The rear cap of a motor covers its encoder against coolant spray (IP65) and carries the signal receptacle, which points upward; z runs rearward from the frame's rear face. Inside lie a bearing holder 136 mm across, encoder plugs up to z = 26 and a wire loop up to z = 36, and the frame offers four M4 threads at radius 87.5 mm, 67.5° and every 90° from there, and four open bolt notches about 20 mm wide at radius 85.5 mm, 22.5° and every 90°. Its rear face is an octagon 171 mm across the flats, one of them on top, and in the middle of that one a pad 45 mm wide carries the face up to 88 mm above the axis. The receptacle has a 38.1 mm square flange, M3 holes on a 29.4 mm square and a 27.5 mm body, 13 mm deep with its contacts; the cap may reach z = 50 and 90 mm above the axis, must squeeze a 2 mm foam gasket by a third, and is needed 3,000 times a year.

The receptacle sets the length: its 38.1 mm flange lies flat on a 40 mm long cap. The inside then reaches z = 38, behind the wire loop.

I mould it in flame-retardant PBT with 30% glass, with 3 mm walls and 2.5° of draft. The sealing wall bends inward round the frame's notches, and pockets outside it keep the corners from being solid.

Four feet, 1.35 mm high, stand on the frame round the screws. They set the gasket's squeeze however hard the screws are tightened. The screws bear on a 4.4 mm lip, and grooves at top and bottom and drawn-in sides let a driver reach them.

A slide forms the receptacle's pad, with a 28 mm hole and an O-ring groove. Threaded inserts sit in blind holes, 6.5 mm deep, in two ribs 8 mm deep, so no screw opens a way for coolant.

CAD program (FreeCAD, mm):

```python
"""Cap. z = 0 is its sealing face, 1.35 behind the frame's rear face; z points rearward and y up, from the motor's axis."""

import math
import FreeCAD as App
import Part
from FreeCAD import Vector

CORNER_R = 85.5  # circle of the frame's bolt notches
TIE_ANGLES = (22.5, 112.5, 202.5, 292.5)
SPARE_ANGLES = (67.5, 157.5, 247.5, 337.5)  # the cap's screws
DRAFT = 0.7
NOTCH_R = 10
M4_CLEAR = 4.5
GASKET_GAP = 1.35
GROOVE_W = 2.3
GROOVE_DEPTH = 1.2
SIGNAL_RING = 28
CAP, CAP_L, CAP_WALL, CAP_DRAFT, CAP_EDGE_R = 172, 40, 3, 2.5, 5
CAP_LIP_T = 4.4  # the thickest wall that the resin moulds soundly
CAP_FLAT, CAP_SIDE, CAP_SIDE_TO, CAP_STEP, CAP_STEP_FROM = 84, 78.5, 29, 73, 36  # behind its lip the cap is drawn in at top, bottom and sides
CAP_PAD_W, CAP_PAD_TOP, CAP_PAD_BLEND, SIGNAL_AT = 50, 88, 2, 20
CAP_SCREW_R = 87.5
CAP_GROOVE_R = 4.5
CAP_FOOT_D = 8  # a foot round each screw stands on the frame and sets the gasket's squeeze
CAP_PAD_T = 3.6
INSERT_D = 4
INSERT_HOLE = 6.5
CAP_RIB_W, CAP_RIB_H = 7.4, 8  # two ribs under the pad hold the inserts in blind holes
RIB_CORE_D, RIB_CORE_GRID = 2.6, (31.6, 19)  # they are cored out under the receptacle's flange
SIGNAL = dict(thread=31.75, bore=27, high=19, flange=38.1, holes=29.4, rear=27.5, pin=1.6, sunk=7)  # MS3102R20-29P


def polar(r, angle, z=0):
    return Vector(r * math.cos(math.radians(angle)), r * math.sin(math.radians(angle)), z)


def ring(r, angles, z=0):
    """Places round the axis, each with its x pointing outward."""
    return [App.Placement(polar(r, a, z), App.Rotation(Vector(0, 0, 1), a)) for a in angles]


def rectangle(width, height, x=0, y=0):
    """Corners round a centre, counter-clockwise."""
    return [Vector(x + i * width / 2, y + j * height / 2, 0) for i, j in ((1, 1), (-1, 1), (-1, -1), (1, -1))]


def on_top(y, z):
    """A level place over the axis at station z; its own y points to the front."""
    return App.Placement(Vector(0, y, z), App.Rotation(Vector(1, 0, 0), -90))


def normals(corners):
    """Each corner with the inward normals of the sides before and after it."""
    up = Vector(0, 0, 1)
    found = []
    for i, p in enumerate(corners):
        before = (p - corners[i - 1]).normalize()
        after = (corners[(i + 1) % len(corners)] - p).normalize()
        found.append((p, up.cross(before), up.cross(after)))
    return found


def drafted(corners, radius, height, taper):
    """A prism on z = 0 over a counter-clockwise outline with rounded corners, drawn in as it rises."""
    sections = []
    for z, inset in ((0, 0), (height, height * math.tan(math.radians(taper)))):
        arcs = []
        for p, n1, n2 in normals(corners):
            side = 1 if n1.cross(n2).z > 0 else -1  # -1 at a hollow corner
            centre = p + (n1 + n2) * (side * radius / (1 + n1.dot(n2))) + Vector(0, 0, z)
            reach = inset - side * radius
            middle = (n1 + n2).normalize()
            arcs.append([centre + n * reach for n in (n1, middle, n2)])
        edges = []
        for i, arc in enumerate(arcs):
            edges.append(Part.Arc(*arc).toShape())
            edges.append(Part.LineSegment(arc[2], arcs[(i + 1) % len(arcs)][0]).toShape())
        sections.append(Part.Wire(edges))
    return Part.makeLoft(sections, True, True)


def prism(points, along):
    return Part.Face(Part.makePolygon(points + points[:1])).extrude(along)


def pad_block(width, height, y, depth):
    """A block from y upward, its sides drafted by 1 degree from z = 0."""
    low = width / 2
    high = low - height * math.tan(math.radians(1))
    return prism([Vector(-low, y, 0), Vector(low, y, 0), Vector(high, y, height), Vector(-high, y, height)], Vector(0, depth, 0))


def pins(places, d, depth, draft):
    """Tapered pins or bosses that rise from each place along its z."""
    pin = Part.makeCone(d / 2, d / 2 - depth * math.tan(math.radians(draft)), depth)
    return [pin.transformed(place.toMatrix()) for place in places]


def holes(places, d, depth):
    """Holes that sink from each place against its z."""
    hole = Part.makeCylinder(d / 2, depth + 1, Vector(0, 0, -depth))
    return [hole.transformed(place.toMatrix()) for place in places]


def ring_groove(ring_d):
    """For an O-ring of that bore, sunk from z = 0; it opens into a hole."""
    r = ring_d / 2 - 0.1
    return Part.makeCone(r + GROOVE_W - 0.15, r + GROOVE_W, GROOVE_DEPTH, Vector(0, 0, -GROOVE_DEPTH))


def flipped(places):
    return [place * App.Placement(Vector(), App.Rotation(Vector(1, 0, 0), 180)) for place in places]


def at_height(shape, z):
    return [e for e in shape.Edges if abs(e.CenterOfMass.z - z) < 1e-3]


SIGNAL_HOLE_D = SIGNAL["rear"] + 0.6
GROOVE_ANGLES = SPARE_ANGLES[::2]  # the screws at top and bottom stand in grooves
CAP_POCKETS = ((TIE_ANGLES[1::2], NOTCH_R), (TIE_ANGLES[::2], NOTCH_R + 2.5))  # wider at the sides, where the wall is drawn in
CAP_LOBES = (*[(CORNER_R, angles, r + CAP_WALL + 0.3) for angles, r in CAP_POCKETS], (CAP_SCREW_R, GROOVE_ANGLES, CAP_GROOVE_R + CAP_WALL))
CAP_BAY_W, CAP_BAY_TOP = CAP_PAD_W - 2 * CAP_WALL - 1, CAP_PAD_TOP - CAP_PAD_T  # the room under the pad
SIGNAL_SCREWS = [on_top(CAP_PAD_TOP, SIGNAL_AT) * App.Placement(p, App.Rotation()) for p in rectangle(SIGNAL["holes"], SIGNAL["holes"])]


def cap_plan(inset):
    """The outline's corners and their radius."""
    diagonal = CAP / 2 * math.sqrt(2)
    quarter = [(CAP_SIDE, CAP_SIDE_TO), (CAP_STEP, CAP_STEP_FROM), (CAP_STEP, diagonal - CAP_STEP), (diagonal - CAP_FLAT, CAP_FLAT)]
    half = quarter + [(-x, y) for x, y in reversed(quarter)]
    corners = [Vector(x, y, 0) for x, y in half + [(-x, -y) for x, y in half]]
    corners = [p + (n1 + n2) * (inset / (1 + n1.dot(n2))) for p, n1, n2 in normals(corners)]
    return corners, CAP_EDGE_R + 1 - inset / 2


def cap_pad():
    pad = pad_block(CAP_PAD_W, CAP_L, CAP_PAD_TOP - 12, 12)
    pad = pad.makeFillet(3, [e for e in pad.Edges if e.CenterOfMass.y > CAP_PAD_TOP - 1e-3 and abs(e.CenterOfMass.x) > 1])
    # the cap's top wall, which the pad blends into
    x, y = -CAP_PAD_W / 2 - 10, CAP_FLAT - 14
    top = CAP_FLAT - CAP_L * math.tan(math.radians(CAP_DRAFT))
    wall = prism([Vector(x, y, 0), Vector(x, CAP_FLAT, 0), Vector(x, top, CAP_L), Vector(x, y, CAP_L)], Vector(-2 * x, 0, 0))
    pad = pad.fuse(wall).removeSplitter()
    blend = [
        e for e in pad.Edges
        if e.Length > CAP_L - 1 and abs(abs(e.CenterOfMass.x) - CAP_PAD_W / 2) < 1 and top < e.CenterOfMass.y < CAP_FLAT
    ]
    pad = pad.makeFillet(CAP_PAD_BLEND, blend)
    return pad.common(pad_block(CAP_PAD_W + 2 * CAP_PAD_BLEND + 0.4, CAP_L + 1, CAP_PAD_TOP - 12, 24))


def cap_outside():
    body = drafted(*cap_plan(0), CAP_L, CAP_DRAFT)
    body = body.makeFillet(CAP_WALL - 0.5, at_height(body, CAP_L))
    body = body.cut(pins(flipped(ring(CAP_SCREW_R, GROOVE_ANGLES, CAP_L)), 2 * CAP_GROOVE_R + 1, CAP_L - 1, DRAFT))
    octagon = [polar(CAP / 2 / math.cos(math.radians(22.5)), 22.5 + 45 * i) for i in range(8)]
    body = body.fuse(drafted(octagon, CAP_EDGE_R, CAP_LIP_T, CAP_DRAFT)).removeSplitter()
    body = body.fuse(cap_pad()).removeSplitter()
    return body.fuse(pins(flipped(ring(CAP_SCREW_R, SPARE_ANGLES)), CAP_FOOT_D, GASKET_GAP, 3)).removeSplitter()


def cap_room():
    """The sealed room, and four pockets outside its wall that lie over the tie bolts' notches."""
    depth = CAP_L - CAP_WALL
    hollow = drafted(*cap_plan(CAP_WALL), depth, CAP_DRAFT)
    hollow = hollow.makeFillet(1, at_height(hollow, depth))
    pockets = []
    for angles, r in CAP_POCKETS:
        pockets += [hollow.common(pin) for pin in pins(ring(CORNER_R, angles), 2 * r, depth + 1, DRAFT)]
    ribs = [
        drafted(rectangle(CAP_RIB_W, 2 * CAP_RIB_H, side * SIGNAL["holes"] / 2, CAP_PAD_TOP), 2, CAP_L, -DRAFT)
        for side in (-1, 1)
    ]
    bay = drafted(rectangle(CAP_BAY_W, 15, 0, CAP_BAY_TOP - 7.5), 2, depth, DRAFT)
    room = hollow.fuse(bay).removeSplitter()
    for r, angles, lobe in CAP_LOBES:
        room = room.cut(pins(flipped(ring(r, angles, CAP_L)), 2 * lobe + 0.8, CAP_L + 1, DRAFT))
    return room.fuse(pockets).cut(ribs).removeSplitter()


def cap_side_cores():
    face = on_top(CAP_PAD_TOP, SIGNAL_AT)
    grid = [face * App.Placement(p, App.Rotation()) for p in rectangle(*RIB_CORE_GRID)]
    cores = pins(flipped(grid), RIB_CORE_D, INSERT_HOLE, 1)
    groove = ring_groove(SIGNAL_RING).transformed(face.toMatrix())
    return [*pins(flipped([face]), SIGNAL_HOLE_D, CAP_RIB_H + 1, 0.5), *holes(SIGNAL_SCREWS, INSERT_D, INSERT_HOLE), *cores, groove]


def cap_screw_cores():
    return pins(flipped(ring(CAP_SCREW_R, SPARE_ANGLES, CAP_LIP_T)), M4_CLEAR + 0.2, CAP_LIP_T + GASKET_GAP, 1)


cap = cap_outside()
cap = cap.cut(cap_room()).removeSplitter()
for core in cap_side_cores():
    cap = cap.cut(core)
cap = cap.cut(cap_screw_cores())

result = cap.removeSplitter()
Part.show(result)
```
